Design the body that carries a 60 mm server fan's motor and guides its air. The datum is the inlet face's centre, z towards the outlet.

- Host: 60 x 60 x 38 mm; M4 screws on a 50 mm square at both ends.
- Impeller: 56.2 mm across, hub about 35 mm, z 1.5 to 24; clockwise seen from the outlet, 17,500 rpm. Air leaves it swirling about 70° off the axis.
- Motor tube, hung from this part: 11 mm across, ending at z 37.5, with a 10 mm groove at z 34.5 to 35.7.
- Rotor rim: 32 mm across, ends at z 26.8, can move 1 mm towards the outlet.
- Board: 30.5 mm, z 28.75 to 29.75, 2 mm clear above; 2.3 mm locating notch at radius 15.6, 76.5°.
- Four 1.4 mm leads rise at radius 12.3, -36°, and leave near x 28, y -18; they need strain relief.
- A 29 mm label closes the tube.

Air reaches 60 °C; plastics must be V-0. We need 500,000 a year.

The part must be a duct, a stiff motor mount and a lead guide in one. I mould it in 30% glass-filled V-0 PBT round the tube, whose groove fills with plastic and locks it.

Nine vanes join base and shroud and take out the swirl. Each wraps less than 29° of its 40° pitch, so none overlaps the next and the mould opens along the axis, with four slides for the waist. The throat drafts from about 57.7 to 57.2 mm, leaving 0.55 to 0.7 mm at the blade tips.

The tube hangs from the base's centre, so the floor is 3.3 mm thick, with eight 1.8 mm ribs running to a 15 mm boss. The base's wall starts at z 28, 1.2 mm past the rotor's rim. A 2 mm post enters the board's notch.

The leads pass a 4 mm deep notch, which cuts down one vane, and bend over a rounded edge under a hook. Pockets 1.5 mm deep thin the 4 mm flanges at the corners.

CAD program (FreeCAD, mm):

```python
"""Frame."""

import FreeCAD as App
import Part
from FreeCAD import Vector
from math import cos, radians, sin, sqrt, tan

DRAFT = 0.6
SLOPE, STEEP = tan(radians(DRAFT)), tan(radians(1))
SIDE, CORNER_R, HOLE_D, HOLE_PITCH, FLANGE = 60, 4, 4.5, 50, 4
DEPTH = 38
THROAT_D, FLARE_D, OUTLET_FLATS = 57, 62, 57.6
SHROUD_D, SHROUD_WALL, FLARE_Z, INLET_FLATS = 60.4, 1.4, 25.5, 58
POCKET_RIM, POCKET_END, POCKET_DEEP, POCKET_R = 1.1, 24, 1.5, 0.4
DIMPLE_AT, DIMPLE_D, DIMPLE_DEEP = (27, 19.8), 1.6, 0.2
BASE_D, RECESS_D, RECESS_DEEP, GROOVE_W, GROOVE_DEEP = 34.5, 31.3, 0.5, 0.6, 0.3
BASE_Z, BASE_BORE, FLOOR_Z, BOSS_D, BOSS_Z, BLEND = 28, 31.8, 34.2, 15, 32.3, 0.5
RIBS, RIB_T = 8, 1.8  # with the thick floor they keep the motor's critical speed over 23,000 rpm when hot
INDEX_ANGLE = 112.5
INDEX_R = 15.6
INDEX_D = 2
ARROW, ARROW_DEEP, ARROW_X, ARROW_Z = [(-3, -0.4), (1, -0.4), (1, -1.2), (3, 0), (1, 1.2), (1, 0.4), (-3, 0.4)], 0.3, 3.5, 34
PARTING_STEP = 0.25  # the wall under a vane stands proud and drafts the other way
LEAD_ANGLE, NOTCH_DEEP, HOOK_SLOT_DEEP, HOOK_T, HOOK_LIP_R, HOOK_EDGE_R = -36, 4, 3.3, 2, 0.4, 0.6  # the leads bend over the wall's round edge and under the hook as their strain relief
NOTCH = [(9.8, -3.9), (6.7, -8.1), (11.5, -14), (24, -16.5), (25.5, -13.5), (18.7, -9.2), (16.5, -6.5)]
HOOK_SLOT = [(31, -12.7), (25, -12.7), (22, -18), (24.8, -20.4), (28.5, -14.6), (31, -14.6)]
RELIEF_Y, RELIEF_W, RELIEF_R = -16.5, 8.4, 31.5  # room for the leads under the hook
VANES, VANE_LEAN, VANE_TAIL = 9, 0.1, 1.2
VANE_STATIONS = [(16, -14, 29, 29.1), (20, 11, 24, 28.4), (25, 27.5, 21, 27.6), (32, 43, 19, 26.6)]
FOIL_NOSE, FOIL_BELLY, BARB_ANGLE = 1, 0.8, 3.6
TUBE_Z = 10
TUBE_D = 9.96
TUBE_HEAD_D = 11
TUBE_CHAMFER = 0.2
ANCHOR_Z, ANCHOR_W, ANCHOR_D = 34.5, 1.2, 10  # groove that the base's plastic fills
SHEET, SHEETS, STACK_Z = 0.35, 37, 11  # the stator's sheets; the tube's shoulder stands where they end
SEAT_Z = DEPTH - RECESS_DEEP
STACK_END = STACK_Z + SHEETS * SHEET
VANE = VANES, VANE_STATIONS, DEPTH, VANE_LEAN, VANE_TAIL
CORNERS = [(-1, -1), (1, -1), (1, 1), (-1, 1)]


def polar(r, angle):
    return Vector(r * cos(radians(angle)), r * sin(radians(angle)), 0)


def spun(shape, angle):
    """The shape turned about z."""
    return shape.rotated(Vector(0, 0, 0), Vector(0, 0, 1), angle)


def polygon(points):
    """The flat face within an outline."""
    return Part.Face(Part.makePolygon([*points, points[0]]))


def turned(*profile):
    """The solid of revolution about z of an outline of (radius, z)."""
    return polygon([Vector(r, 0, z) for r, z in profile]).revolve(Vector(0, 0, 0), Vector(0, 0, 1), 360)


def drafted(outline, depth, angle):
    """The prism on an outline that narrows, with sharp corners, along the vector depth."""
    start = polygon(outline)
    end = start.makeOffset2D(-depth.Length * tan(radians(angle)), 2).Wires[0]
    return Part.makeLoft([start.OuterWire, end.translated(depth)], True, True)


def bezier(*poles):
    curve = Part.BezierCurve()
    curve.setPoles(list(poles))
    return curve


def arc(centre, start, end):
    """The shorter arc about a centre."""
    middle = (start + end) * 0.5 - centre
    middle = centre + middle * ((start - centre).Length / middle.Length)
    return Part.Arc(start, middle, end).toShape()


def foils(count, stations, top, lean, tail, shadow=False):
    """A ring of cambered foils that end just above top; with shadow, the room under each, as far as a mould's steel rises there."""
    top += 0.5
    rise = Vector(0, 0, 1)
    sections = []
    for r, angle, wrap, lead in stations:
        trail = polar(r, angle)
        chord = polar(r, angle + wrap) - trail
        c, back = chord.Length, r * radians(BARB_ANGLE) * tail / VANE_TAIL
        u, v = lean * c, lead + (top - lead) / 3
        if shadow:
            corners = [
                Vector(c + 0.2, lead - 0.1, 0),
                Vector(c + 0.4, lead - 4, 0),
                Vector(-back - 0.4, lead - 4, 0),
                Vector(-back, top, 0),
                Vector(0, top, 0),
            ]
            camber = bezier(corners[-1], Vector(u, v, 0), corners[0])
            section = Part.Wire([camber.toShape(), *Part.makePolygon(corners).Edges])
        else:
            upper = [
                Vector(tail / 2, top, 0),
                Vector(u + FOIL_BELLY, v + FOIL_BELLY, 0),
                Vector(c - 0.3, lead + 0.6 * FOIL_NOSE, 0),
            ]
            lower = [
                Vector(-tail / 2, top, 0),
                Vector(u - FOIL_BELLY, v - FOIL_BELLY, 0),
                Vector(c - 0.6, lead - 0.3 * FOIL_NOSE, 0),
            ]
            nose = Part.BSplineCurve()  # round nose
            nose.interpolate(
                Points=[upper[2], Vector(c, lead, 0), lower[2]],
                InitialTangent=upper[2] - upper[1],
                FinalTangent=lower[1] - lower[2],
            )
            # the smoothly joined curves become one edge, so that the foil's skin is one face
            skin = bezier(*upper).toBSpline()
            skin.join(nose)
            skin.join(bezier(*lower[::-1]).toBSpline())
            section = Part.Wire([skin.toShape(), Part.LineSegment(lower[0], upper[0]).toShape()])
        section.Placement = App.Placement(trail, App.Rotation(chord, rise, chord.cross(rise)))
        sections.append(section)
    foil = Part.makeLoft(sections, True, False, False, 8)
    return [spun(foil, i * 360 / count) for i in range(count)]


def frame_envelope():
    """Two square flanges and the round shroud between them. One flange is thinned where it hooks over the leads."""
    shroud, out, neck = SHROUD_D / 2, SIDE * 0.75, DEPTH - FLANGE
    neck_r = THROAT_D / 2 + SHROUD_WALL + (FLARE_D - THROAT_D) / 2 * (neck - FLARE_Z) / (DEPTH - FLARE_Z)
    thinning = (out - shroud) * 2 * SLOPE
    relief_z = DEPTH - HOOK_T - FLANGE / 2
    relief = drafted(
        [Vector(SIDE / 2, RELIEF_Y + y * RELIEF_W / 2, relief_z + z * FLANGE / 2) for y, z in CORNERS],
        Vector(-RELIEF_W, 0, 0),
        DRAFT,
    ).cut(Part.makeCylinder(RELIEF_R, DEPTH))
    # arrows for the way of the air and of the blades
    arrows = [
        polygon(points).extrude(Vector(0, ARROW_DEEP, 0))
        for points in (
            [Vector(ARROW_X - y, -SIDE / 2, ARROW_Z + x) for x, y in ARROW],
            [Vector(-ARROW_X - x, -SIDE / 2, ARROW_Z - y) for x, y in ARROW],
        )
    ]
    block = Part.makeBox(SIDE, SIDE, DEPTH, Vector(-SIDE / 2, -SIDE / 2, 0))
    block = block.makeFillet(CORNER_R, [e for e in block.Edges if e.BoundBox.ZLength > DEPTH / 2])
    waist = turned((shroud, FLANGE), (out, FLANGE - thinning), (out, neck + thinning), (neck_r, neck), (shroud, FLARE_Z))
    return block.cut(waist).cut(relief).cut(arrows)


def outlet_passages():
    """The flared ways between the vanes. What lies under a vane stays solid, and shows as the barb at its tip."""
    base = BASE_D / 2
    flats = [Vector(x * OUTLET_FLATS / 2, y * OUTLET_FLATS / 2, DEPTH) for x, y in CORNERS]
    flare = turned((base, DEPTH), (FLARE_D / 2, DEPTH), (THROAT_D / 2, FLARE_Z), (base + (DEPTH - FLARE_Z) * STEEP, FLARE_Z))
    return (
        drafted(flats, Vector(0, 0, FLARE_Z - DEPTH), DRAFT)
        .common(spun(flare, -5.5))  # the seam lies within a barb
        .cut(foils(*VANE, shadow=True))
    )


def lead_way():
    """The round-lipped slot that leaves a hook on the flange, and the notch through the base's rim and one vane."""
    wall = Part.makeCylinder(RELIEF_R + 0.05, DEPTH - HOOK_SLOT_DEEP)
    wall = wall.makeFillet(HOOK_EDGE_R, [e for e in wall.Edges if e.BoundBox.ZMin > FLANGE])
    slot = [Vector(x, y, DEPTH) for x, y in HOOK_SLOT]
    notch = [Vector(x, y, DEPTH) for x, y in NOTCH]
    hook = drafted(slot, Vector(0, 0, -HOOK_SLOT_DEEP - HOOK_EDGE_R), 1).fuse(
        Part.makeCylinder(SIDE, FLANGE, Vector(0, 0, DEPTH))
    )
    lip = [e for e in hook.Edges if isinstance(e.Curve, Part.Line) and abs(e.CenterOfMass.z - DEPTH) < 1e-4]
    return [hook.makeFillet(HOOK_LIP_R, lip).cut(wall), drafted(notch, Vector(0, 0, -NOTCH_DEEP), 1)]


def corner_pockets():
    """Eight three-cornered pockets, two beside each hole."""
    rim, eye = FLARE_D / 2 + POCKET_RIM, HOLE_D / 2 + POCKET_RIM
    middle, hole = Vector(0, 0, 0), Vector(HOLE_PITCH / 2, HOLE_PITCH / 2, 0)
    right, up = Vector(POCKET_R, 0, 0), Vector(0, POCKET_R, 0)
    # centres of the four corners' rounds
    far, near = rim + POCKET_R, eye + POCKET_R
    x, y = POCKET_END - POCKET_R, SIDE / 2 - 1 - POCKET_R
    along = (hole.Length**2 + far**2 - near**2) / (2 * hole.Length)
    across = sqrt(far**2 - along**2)
    a = Vector(sqrt(far**2 - y**2), y, 0)
    b = Vector(x, y, 0)
    c = Vector(x, hole.y + sqrt(near**2 - (hole.x - x) ** 2), 0)
    d = Vector((along - across) / sqrt(2), (along + across) / sqrt(2), 0)
    # where the rounds touch the two circles
    a_rim, d_rim = a * (rim / far), d * (rim / far)
    c_eye, d_eye = hole + (c - hole) * (eye / near), hole + (d - hole) * (eye / near)
    outline = Part.Wire([
        arc(a, a_rim, a + up),
        Part.LineSegment(a + up, b + up).toShape(),
        arc(b, b + up, b + right),
        Part.LineSegment(b + right, c + right).toShape(),
        arc(c, c + right, c_eye),
        arc(hole, c_eye, d_eye),
        arc(d, d_eye, d_rim),
        arc(middle, d_rim, a_rim),
    ])
    pocket = Part.Face(outline).extrude(Vector(0, 0, POCKET_DEEP))
    pair = [pocket, pocket.mirror(Vector(0, 0, 0), Vector(1, 0, 0))]
    return [spun(solid, angle) for angle in (0, 90, 180, 270) for solid in pair]


def outlet_face_recesses():
    """The label's recess with its groove, and seven pockets with four round pin marks; the hook takes the place of the eighth."""
    rim, deep = RECESS_D / 2, SEAT_Z - GROOVE_DEEP
    pockets = [
        pocket.translated(Vector(0, 0, DEPTH - POCKET_DEEP))
        for pocket in corner_pockets()
        if pocket.CenterOfMass.x < HOLE_PITCH / 2 or pocket.CenterOfMass.y > 0
    ]
    x, y = DIMPLE_AT
    dimples = [
        Part.makeCylinder(DIMPLE_D / 2, DIMPLE_DEEP, Vector(px, py, DEPTH - POCKET_DEEP - DIMPLE_DEEP))
        for px, py in [(x, y), (-y, x), (-x, -y), (y, -x)]
    ]
    label = turned((0, DEPTH), (rim, DEPTH), (rim, deep), (rim - GROOVE_W, deep), (rim - GROOVE_W, SEAT_Z), (0, SEAT_Z))
    return [spun(label, LEAD_ANGLE), *pockets, *dimples]


def base_ribs():
    """Ribs from the boss to the base's wall, two of them beside the lead notch, and the index post."""
    middle, length = (BASE_BORE + BOSS_D) / 4, (BASE_BORE - BOSS_D) / 2 + RIB_T / 2
    rib = drafted(
        [Vector(middle + x * length / 2, y * RIB_T / 2, FLOOR_Z) for x, y in CORNERS],
        Vector(0, 0, BOSS_Z - FLOOR_Z),
        1,
    )
    ribs = [spun(rib, LEAD_ANGLE + 180 / RIBS + i * 360 / RIBS) for i in range(RIBS)]
    height = FLOOR_Z - BASE_Z
    post = Part.makeCone(INDEX_D / 2 - height * SLOPE, INDEX_D / 2, height, Vector(INDEX_R, 0, BASE_Z))
    return [spun(post, LEAD_ANGLE + INDEX_ANGLE), *ribs]


def throat_room():
    """The throat, and the way on past the motor base."""
    throat, pad = THROAT_D / 2, BASE_D / 2 + PARTING_STEP
    room = turned((0, 0), (throat + DEPTH * SLOPE, 0), (throat, DEPTH), (pad + (DEPTH - BASE_Z) * STEEP, DEPTH), (pad, BASE_Z), (0, BASE_Z))
    return spun(room, 28.5)  # the seam lies between two vanes


def inlet_room():
    """The flared inlet, the inside of the motor base round its boss and ribs, and the inlet flange's pockets."""
    throat, bore, boss = THROAT_D / 2, BASE_BORE / 2, BOSS_D / 2
    flats = [Vector(x * INLET_FLATS / 2, y * INLET_FLATS / 2, 0) for x, y in CORNERS]
    flare = drafted(flats, Vector(0, 0, FLANGE), DRAFT).common(
        turned((0, 0), (FLARE_D / 2, 0), (throat, FLANGE), (0, FLANGE))
    )
    motor = turned((0, BASE_Z), (bore, BASE_Z), (bore - 0.2, FLOOR_Z - BLEND), (bore - 0.2 - BLEND, FLOOR_Z),
                   (boss + BLEND, FLOOR_Z), (boss, FLOOR_Z - BLEND), (boss - 0.1, BOSS_Z), (0, BOSS_Z))
    motor = spun(motor, LEAD_ANGLE + INDEX_ANGLE)  # the seam lies within the index post
    return [flare, motor.cut(base_ribs()).removeSplitter(), *corner_pockets()]


def vanes():
    """The guide vanes, ending inside the walls of base and shroud."""
    core = Part.makeCylinder((BASE_D + BASE_BORE) / 4, DEPTH + 1)
    return [foil.cut(core) for foil in foils(*VANE)]


def make_frame():
    tube = turned((0, 0), *tube_outline(), (0, SEAT_Z - TUBE_Z)).translated(Vector(0, 0, TUBE_Z))
    holes = [
        Part.makeCylinder(HOLE_D / 2, DEPTH, Vector(x * HOLE_PITCH / 2, y * HOLE_PITCH / 2, 0)) for x, y in CORNERS
    ]
    air = throat_room().fuse(outlet_passages()).cut(vanes())
    frame = frame_envelope().cut(air)
    for room in [*inlet_room(), *outlet_face_recesses(), *lead_way(), tube, *holes]:
        frame = frame.cut(room)
    return frame


def tube_outline():
    """The tube's outside from its free end: the stator's seat, the shoulder, and the head with its groove."""
    seat, head, neck, c = TUBE_D / 2, TUBE_HEAD_D / 2, ANCHOR_D / 2, TUBE_CHAMFER
    shoulder, groove = STACK_END - TUBE_Z, ANCHOR_Z - TUBE_Z
    return [(seat - c, 0), (seat, c), (seat, shoulder), (head, shoulder), (head, groove), (neck, groove), (neck, groove + ANCHOR_W), (head, groove + ANCHOR_W), (head, SEAT_Z - TUBE_Z)]


result = make_frame()
Part.show(result)
```
